- Guides a torch lead and two cables from a cable chain to the underside of a moving carriage plate.
- Datum: z = 0 is the plate's underside, x = 0 its edge with x outward, y = 0 the first of two M8 threads. The threads are at x = −18, y = 0 and 55.
- The lines pass through at about x = 85, heading inward. Two 20 mm cables are at (y, z) = (−30, −32) and (−18, −62), the 34 mm torch lead at (35, −52).
- Each line gets a rubber grommet; these need holes of 25, 25 and 40.
- A robot's foot fills the space inward of x = −50.
- The lines pull with up to 150 N.
- Sparks and dust; 300 needed yearly.

The lines cross a vertical plane and the threads are in a horizontal one, so this is an angle: one laser-cut blank of 4 mm S235 with a single bend. It is tumbled so that no sharp edge meets a hose.

The foot lies under the plate from x = −35 and runs out to the leg at x = 85. The leg drops 85, which leaves 10.5 mm below the lowest hole. A width of 130 takes all three holes, with 7.3 mm of steel between the two closest.

The critical place is the row of screws, when the lines pull down. There 150 N at 101 mm gives 15 N m, and on the 112 × 4 that the holes leave that is 51 MPa. Two 9 mm holes take the M8 screws from below.

The part in build123d (millimetres):

```python
"""Hose bracket. The brief's x = 0 and y = 0 lie at x = 290 and y = -220 here; z is the same."""

import math
from build123d import *

CLEAR = {3: 3.4, 4: 4.5, 5: 5.5, 6: 6.6, 8: 9, 10: 11, 12: 13.5, 16: 17.5, 20: 22}
HOSE_FOOT, HOSE_LEG, HOSE_DROP, HOSE_SHEET, HOSE_SPAN = 255, 375, 85, 4, (-272, -142)
HOSE_BOLTS = [(272, -220), (272, -165)]
HOSE_WAY, LEAD_WAY = 25, 40
HOSE_WAYS = [(-250, -32, HOSE_WAY), (-238, -62, HOSE_WAY), (-185, -52, LEAD_WAY)]  # y, z, diameter


def corners(points):
    """The outline with each chamfer written out as two corners."""
    out = []
    for before, p, after in zip(points[-1:] + points, points, points[1:] + points[:1]):
        if len(p) > 2 and p[2] < 0:
            out += [tuple(p[i] - p[2] * (q[i] - p[i]) / math.dist(p[:2], q[:2]) for i in (0, 1)) for q in (before, after)]
        else:
            out.append(p)
    return out


def outline(points, plane=Plane.XY):
    with BuildSketch(plane) as sketch:
        Polygon(*[p[:2] for p in corners(points)], align=None)
        for u, v, radius in (p for p in corners(points) if len(p) > 2):
            fillet(sketch.vertices().sort_by_distance((u, v, 0))[0], radius)
    return sketch.sketch


def rods(plane, at, d, start, end, mode=Mode.ADD):
    with Locations(*[plane.location * Pos(u, v, (start + end) / 2) for u, v in at]):
        Cylinder(d / 2, abs(end - start), mode=mode)


def strip(path, sheet, plane, bend=1):
    """The section of a sheet that lies to the left of a square-cornered path; each bend's inner radius is so many thicknesses."""
    ways = [(Vector(b) - Vector(a)).normalized() for a, b in zip(path, path[1:])]
    left = [Vector(-way.Y, way.X) * sheet for way in ways]
    shifts = [left[0], *(a + b for a, b in zip(left, left[1:])), left[-1]]
    inner = [(p[0] + s.X, p[1] + s.Y) for p, s in zip(path, shifts)]
    radii = [(bend + 1 if a.cross(b).Z > 0 else bend) * sheet for a, b in zip(ways, ways[1:])]
    return outline([path[0], *((*p, r) for p, r in zip(path[1:], radii)), path[-1], inner[-1], *[(*p, (2 * bend + 1) * sheet - r) for p, r in zip(inner[1:], radii)][::-1], inner[0]], plane)


with BuildPart() as bracket:
    extrude(strip([(HOSE_LEG, -HOSE_DROP), (HOSE_LEG, 0), (HOSE_FOOT, 0)], HOSE_SHEET, Plane.XZ.offset(-HOSE_SPAN[1])), HOSE_SPAN[1] - HOSE_SPAN[0])
    rods(Plane.XY, HOSE_BOLTS, CLEAR[8], -HOSE_SHEET, 0, Mode.SUBTRACT)
    for y, z, d in HOSE_WAYS:
        rods(Plane.YZ, [(y, z)], d, HOSE_LEG - HOSE_SHEET, HOSE_LEG, Mode.SUBTRACT)

result = bracket.part
```
